- Job: covers the upper left corner of a humanoid robot's chest, beside the neck opening.
- Datum: robot's midline at the chest's lower crease. x to its left, y inward from the front face, z up the face.
- Middle chest panel: butts at x = 88, from z = 0 to 122.
- Lower side panel: glued along z = 0, from x = 88 to 152.
- Support posts: 10 across, with M4 threads, at (x 107, z 47) and (x 110, z 10). They end 3 behind the front face.
- Side shell to be hidden: its outside is at x = 151 at the crease and x = 163 from z = 30 to 220. Its front edge lies at least 9.5 behind the face.
- Neck opening: keep free above z = 125 inboard of x = 90.
- Load: knocks and handling only; dry indoor use.
- Five a year.

Both fixing posts sit in the lowest 47 mm, so the upper 179 mm stands free and must be stiff without being heavy. I make a tray: a 3 mm face with a rim 9 deep, which ends at least 0.5 short of the side shell. The outline runs out to x = 164 and up to z = 226, just past the shell's edge. Lower down, where the shell slopes straight out from x = 151 to 163, the edge runs straight too, from (152, 0) to (164, 28), and stays at least 1 mm outside the shell. An edge that bent at (159, 26) would let the shell show there by just over 2 mm.

The inner edge slopes from x = 109 at the foot of the neck opening to 124 at the top. An 18 mm radius at that foot spreads the bending where the free horn begins.

PETG filament suits five a year and tolerates knocks. Printed face down, the tray needs no support and the visible side comes off the flat bed. Two plain 4.5 mm holes take button screws. A 0.6 mm bevel along x = 88 makes the butt joint read as a groove, so a small step there doesn't show.

The part in CadQuery (millimetres):

```python
"""Chest horn left."""

import cadquery as cq

CLEARANCE = {2: 2.4, 2.5: 2.9, 3: 3.4, 4: 4.5, 5: 5.5}  # ISO 273, medium
CHEST_HALF, CHEST_HEIGHT, CHEST_SEAM_X, CHEST_KINK = 164, 226, 88, 26
NOTCH_Z, NOTCH_HALF, HORN_X = 122, 109, 124
BELLY_HALF = 152
PANEL_WALL, PANEL_RIM = 3, 9

HORN_SCREWS = [(107, 47), (110, 10)]


def panel(points):
    """A tray with its face on y = 0 and a rim behind. A third number rounds that corner."""
    body = cq.Workplane("XZ").polyline([p[:2] for p in points]).close().extrude(-PANEL_RIM)
    for x, z, radius in [p for p in points if len(p) > 2]:
        corner = cq.selectors.NearestToPointSelector((x, PANEL_RIM / 2, z))
        body = body.edges(corner).fillet(radius)
    return body.faces(">Y").shell(-PANEL_WALL)


horn = panel([(CHEST_SEAM_X, 0), (BELLY_HALF, 0), (CHEST_HALF, CHEST_KINK + 2), (CHEST_HALF, CHEST_HEIGHT),
              (HORN_X, CHEST_HEIGHT), (NOTCH_HALF, NOTCH_Z, 18), (CHEST_SEAM_X, NOTCH_Z)])

seam_groove = (
    cq.Workplane("XY")
    .polyline([(CHEST_SEAM_X - 0.6, 0), (CHEST_SEAM_X + 0.6, 0), (CHEST_SEAM_X, 0.6)])
    .close()
    .extrude(CHEST_HEIGHT)
)

clearance_holes = (
    cq.Workplane("XZ")
    .pushPoints(HORN_SCREWS)
    .circle(CLEARANCE[4] / 2)
    .extrude(-PANEL_WALL)
)

result = horn.cut(seam_groove).cut(clearance_holes)
```
